- The board that a floor-standing router cuts, and the surface on which its 6 kg sled slides. Trade size 1,220 x 2,440 mm.
- It lies across three timbers, 38 mm wide and 752.5 mm apart. The middle one is 30 mm to one side of the board's mid-length.
- The timbers have pilot holes 590 mm to each side of the board's long centreline, for 4 mm wood screws with 8 mm heads.
- Corner plates on the frame rise 15 mm above the timbers, and the belts that draw the sled are anchored on them.
- The cutter pushes sideways with up to 100 N. Nothing may catch the sled's sole.
- 2,000 a year, used in a damp garage.

A whole plywood board needs no sawing, only six holes. At 15 mm thick its face is level with the corner plates, so the belts start from the height of the sliding surface.

The holes are 4.2 mm, two over each timber and 20 mm in from the long edges, which leaves the middle free for cutting. Their countersinks open to 9 mm instead of 8, so the heads sit 0.5 mm under the face and the sled passes over them.

One end overhangs the last timber by about 480 mm. The board can tilt over that timber, so the 752.5 mm span behind bends too, and the sled's 60 N lowers the end by roughly 60 x 480² x (480 + 752.5) / (3 x 6,000 x 343,000) = 2.8 mm. That is accepted, because the sled rides on the board and the depth of cut follows its surface.

The model, in build123d:

```python
"""Sheet."""

import math
from build123d import *

FRAME_L = 3048
TIMBER_W = 38
PLY = 15
MEMBER_PITCH = (FRAME_L - TIMBER_W) / 4
SCREW_CLEAR = 4.2
SCREW_SINK = 8
SHEET_W, SHEET_L, SHEET_Y, SHEET_SCREW_X = 1220, 2440, 30, 590
SHEET_SUNK = 0.5  # the heads lie under the face on which the sled slides
LOW = (Align.CENTER, Align.CENTER, Align.MIN)
CUT = Mode.SUBTRACT
SHEET_SCREWS = [(side * SHEET_SCREW_X, k * MEMBER_PITCH - SHEET_Y) for k in (-1, 0, 1) for side in (-1, 1)]


def turned(profile):
    """A body of revolution about z, from its (radius, z) corners."""
    with BuildPart() as round_body:
        with BuildSketch(Plane.XZ):
            Polygon(*profile, align=None)
        revolve(axis=Axis.Z)
    return round_body.part


def countersunk(hole, head, face, through):
    """A hole with a 90 degree countersink at the face."""
    cone = math.copysign((head - hole) / 2, through - face)
    return turned([(0, face), (head / 2, face), (hole / 2, face + cone), (hole / 2, through), (0, through)])


with BuildPart() as sheet:
    Box(SHEET_W, SHEET_L, PLY, align=LOW)
    with Locations(*SHEET_SCREWS):
        add(countersunk(SCREW_CLEAR, SCREW_SINK + 2 * SHEET_SUNK, PLY, 0), mode=CUT)

result = sheet.part
```
